- Finger grip for a thin sliding lever in a locksmith's tool. The user pulls and pushes it lengthwise and rocks it sideways, often with wet or oily hands.
- Datum: the upper surface of the lever's tail, on the axis of its hole.
- Tail: 0.6 mm thick, 6 mm wide with a round end, hole 2.5 mm.
- Below the tail: another lever slides past, 0.83 mm under its lower surface. Nothing may touch it.
- Above the tail: 8.5 mm at most, so that the tool fits its pocket.
- Load: 5 N from a fingertip, in any direction along the tail's surface.
- The knob must not work loose or turn into a loose part in the field.
- Two per tool, 4,000 a year.

Wet fingers need something to hold, so the grip is a cylinder 6.2 mm high with 24 grooves, 0.2 mm deep. At 5.8 mm across it stays within the tail's width. The top edge has a 0.3 mm chamfer.

A screw could work loose and its head would need more depth, so the knob is riveted. Its 2.5 mm spigot fills the tail's hole and is upset into a flat head, 4 mm across and 0.4 mm high. That leaves 0.43 mm to the lever below. With 5 N at the very top, the spigot sees at most 5 × 6.2 / (π × 2.5³ / 32) = 20 MPa.

Riveting decides the steel: 304 stainless is soft enough to upset and does not rust. The knob is turned, knurled and parted off from bar in one go.

The model, in OpenSCAD:

```openscad
// Knob. Stands on the tail of its lever (the lifter) at z = 0; the spigot is drawn as riveted.

$fn = 96;

LIFTER_T = 0.6;
KNOB_D = 5.8;
KNOB_H = 6.2;
KNOB_CHAMFER = 0.3;
KNURLS = 24;
KNURL_DEPTH = 0.2;
SPIGOT_D = 2.5;
HEAD_D = 4;
HEAD_H = 0.4;
eps = 0.01;

module knob() {
    rotate_extrude()
        polygon([
            [0, 0],
            [KNOB_D / 2, 0],
            [KNOB_D / 2, KNOB_H - KNOB_CHAMFER],
            [KNOB_D / 2 - KNOB_CHAMFER, KNOB_H],
            [0, KNOB_H]
        ]);
}

module knurls() {
    for (i = [0 : KNURLS - 1])
        rotate([0, 0, i * 360 / KNURLS])
            translate([KNOB_D / 2, 0, -eps])
                cylinder(d = 2 * KNURL_DEPTH, h = KNOB_H + 2 * eps, $fn = 4);
}

module spigot() {
    translate([0, 0, -LIFTER_T - eps])
        cylinder(d = SPIGOT_D, h = LIFTER_T + 2 * eps);
}

module head() {
    translate([0, 0, -LIFTER_T - HEAD_H])
        cylinder(d = HEAD_D, h = HEAD_H);
}

union() {
    difference() {
        knob();
        knurls();
    }
    spigot();
    head();
}
```
